Please design the outer shell of a benchtop orbital shaker, 1,000 a year. In mm: x from the centre, y back, z up from the bench.

It drops over a steel pan 273 wide, y=-151 to 170, whose sides reach z=52 from y=-147 back and whose front reaches only z=36. Rivets of 4.8 mm join them on both sides at z=40, y=146, 70, -6, -82. Fittings up to 16 across stick out behind at z=39, x=84, 110, -106.

The control panel, 266 x 87, leans back 10.5 degrees; its back is centred at y=-146, z=86. It takes M4 rivet nuts, heads 9 x 1, at x=±126.5. Fittings behind it need 226 x 63. A separate overhanging brow starts 42 above its middle.

On top, at z=151, y=11, lies a 252 x 278 access panel on a 16 mm wide gasket, with M3 rivet nuts at the corners and side middles of 236 x 262.

Mains is inside; media, detergent and ethanol land outside. Our forming tools have no moving inserts.

A large, smooth cover that carries no shaking load suits vacuum forming. I use ABS of V0 grade, since there is mains wiring inside. The walls are 3 mm on average once formed. With 50 mm of margin round the tool, 0.17 m² of sheet stretches to 0.33 m², which about halves its thickness, so the sheet must start at 6 mm.

The tool must pull straight out, so the walls have 1 degree of draft and the front leans back with the panel. The overhang above the panel would lock on the tool, so the shell stops there and leaves a seat for the brow. The lower seam lies 42 mm above the panel's middle, 1.5 mm below its top edge, so the panel hides most of it.

The shell is 279 mm wide at panel height and clears the pan by 0.6 mm a side. Rivet holes of 6 mm give the 4.8 mm rivets some play. Two notches at the back, 28 and 52 mm wide, are open at the bottom, so the shell can come down past the fittings.

The hatch opening is 220 x 246 mm, which leaves the gasket its 16 mm. At the front the outer 1.2 mm of that lies on the brow, so the brow must be fixed on flush before the gasket goes down. The window is 229 x 74 mm. Beside it the nut heads are sunk 1 mm, so the panel lies flat.

CAD program (CadQuery, mm):

```python
"""Housing."""

import math
import cadquery as cq


def polar(r, angle, x=0, y=0):
    return x + r * math.cos(math.radians(angle)), y + r * math.sin(math.radians(angle))


HOUSING_W, HOUSING_BACK, HOUSING_BOTTOM, HOUSING_TOP, WALL = 279, 178, 12, 151, 3  # width and back at the height of the panel's middle
EDGE_R, FRONT_R, CREASE_R = 11, 5.5, 2
HOUSING_DRAFT = 1  # the shell is vacuum-formed, and its inside lies on the tool; its walls lean
PANEL_Y, PANEL_Z, PANEL_TILT = -148, 86, 10.5  # middle of the panel's face, and its lean
RECESS, BROW_SLOPE = 91, 42  # height of the recessed front; underside of the brow
SEAM_UP = 42
SEAM_DEEP = 7
LIP_Y, LIP_Z, LIP_R = -175, 21, 9
RIVET_Y = 146
RIVET_PITCH = 76
RIVET_Z = 40
RIVET_ROOM = 6
RIVETS = [RIVET_Y - k * RIVET_PITCH for k in range(4)]
WINDOW_W, WINDOW_H, CUT_R = 229, 74, 6  # opening behind the panel
NOTCHES, NOTCH_TOP = {-106: 28, 97: 52}, 50  # places and widths at the back, for the breaker and for cord and fuse
RIVET_NUT_HOLE, RIVET_NUT_SEAT, RIVET_NUT_SINK = 6, 9.2, 1
HATCH_W, HATCH_L, HATCH_Y, HATCH_LAP = 220, 246, 11, 16
ACCESS_SCREWS = [(i * (HATCH_W + HATCH_LAP) / 2, j * (HATCH_L + HATCH_LAP) / 2) for i in (-1, 0, 1) for j in (-1, 0, 1) if i or j]
HATCH_NUT_HOLE = 5
PANEL_T = 2
PANEL_SCREWS = [(-126.5, 0), (126.5, 0)]
PANEL = cq.Plane(origin=(0, PANEL_Y, PANEL_Z), xDir=(1, 0, 0), normal=(0, *polar(1, 180 - PANEL_TILT)))
WINDOW = cq.Workplane(PANEL).workplane(offset=-PANEL_T).plane  # the housing's face behind the panel


def flare(z):
    """How far the housing's drafted walls stand out at the height z."""
    return (PANEL_Z - z) * math.tan(math.radians(HOUSING_DRAFT))


def housing_room(bottom):
    """The room inside the housing, down to the height bottom."""
    low, depth = -22, 400
    top, foot = (WINDOW.toWorldCoords((0, side * RECESS / 2)).toTuple()[1:] for side in (1, -1))
    room = (
        cq.Workplane("XY", origin=(0, HOUSING_BACK - WALL + flare(low) - depth / 2, low))
        .rect(HOUSING_W - 2 * WALL + 2 * flare(low), depth)
        .extrude(HOUSING_TOP - WALL - low, taper=HOUSING_DRAFT)
        .edges()
        .filter(lambda e: e.Center().z > 0 and e.Center().y > LIP_Y)
        .fillet(EDGE_R - WALL)
    )
    # lip, recess and brow
    front = (
        cq.Workplane("YZ", origin=(-HOUSING_W, 0, 0))
        .polyline([
            polar(50, -90 - HOUSING_DRAFT, LIP_Y, LIP_Z),
            (LIP_Y, LIP_Z),
            foot,
            top,
            polar(60, 180 - BROW_SLOPE, *top),
            (-250, 200),
            (-250, -30),
        ])
        .close()
        .offset2D(WALL, "intersection")
        .extrude(2 * HOUSING_W)
    )
    for corner, radius in (((LIP_Y, LIP_Z), LIP_R - WALL), (foot, CREASE_R + WALL), (top, CREASE_R + WALL)):
        front = front.edges(cq.selectors.NearestToPointSelector((0, *corner))).fillet(radius)
    room = (
        room.cut(front)
        .edges()
        .filter(lambda e: e.BoundingBox().ymax < top[0] + 2 * WALL and e.Center().z > -15)
        .filter(lambda e: abs(e.Center().x) > 1 or e.Center().z > HOUSING_TOP - WALL - 1)
        .fillet(FRONT_R - WALL)
    )
    below = cq.Workplane("XY", origin=(0, 0, bottom)).rect(3 * HOUSING_W, 3 * HOUSING_W).extrude(-100)
    return room.cut(below)


def housing_skin():
    return housing_room(HOUSING_BOTTOM).solids().faces("<Z").shell(WALL)


def brow_block():
    """All that lies above and before the brow's seam."""
    return (
        cq.Workplane(WINDOW)
        .workplane(offset=-SEAM_DEEP)
        .center(0, SEAM_UP + 25)
        .rect(2 * HOUSING_W, 50)
        .extrude(50)
    )


housing = housing_skin().cut(brow_block())

hatch = cq.Plane.XY(origin=(0, HATCH_Y, HOUSING_TOP))
for plane, size in ((hatch, (HATCH_W, HATCH_L)), (WINDOW, (WINDOW_W, WINDOW_H))):
    opening = cq.Sketch().rect(*size).vertices().fillet(CUT_R)
    housing = housing.cut(cq.Workplane(plane).placeSketch(opening).extrude(-2 * WALL))

housing = (
    housing.copyWorkplane(cq.Workplane(hatch))
    .pushPoints(ACCESS_SCREWS)
    .hole(HATCH_NUT_HOLE, 2 * WALL)
)
housing = (
    housing.copyWorkplane(cq.Workplane(WINDOW))
    .pushPoints(PANEL_SCREWS)
    .cboreHole(RIVET_NUT_HOLE, RIVET_NUT_SEAT, RIVET_NUT_SINK, WALL + 0.5)
)

for x, width in NOTCHES.items():
    housing = housing.cut(cq.Workplane("XY", origin=(x, HOUSING_BACK, 0)).box(width, 4 * WALL, 2 * NOTCH_TOP))

rivet_holes = (
    cq.Workplane("YZ", origin=(-HOUSING_W, 0, 0))
    .pushPoints([(y, RIVET_Z) for y in RIVETS])
    .circle(RIVET_ROOM / 2)
    .extrude(2 * HOUSING_W)
)
result = housing.cut(rivet_holes)
```
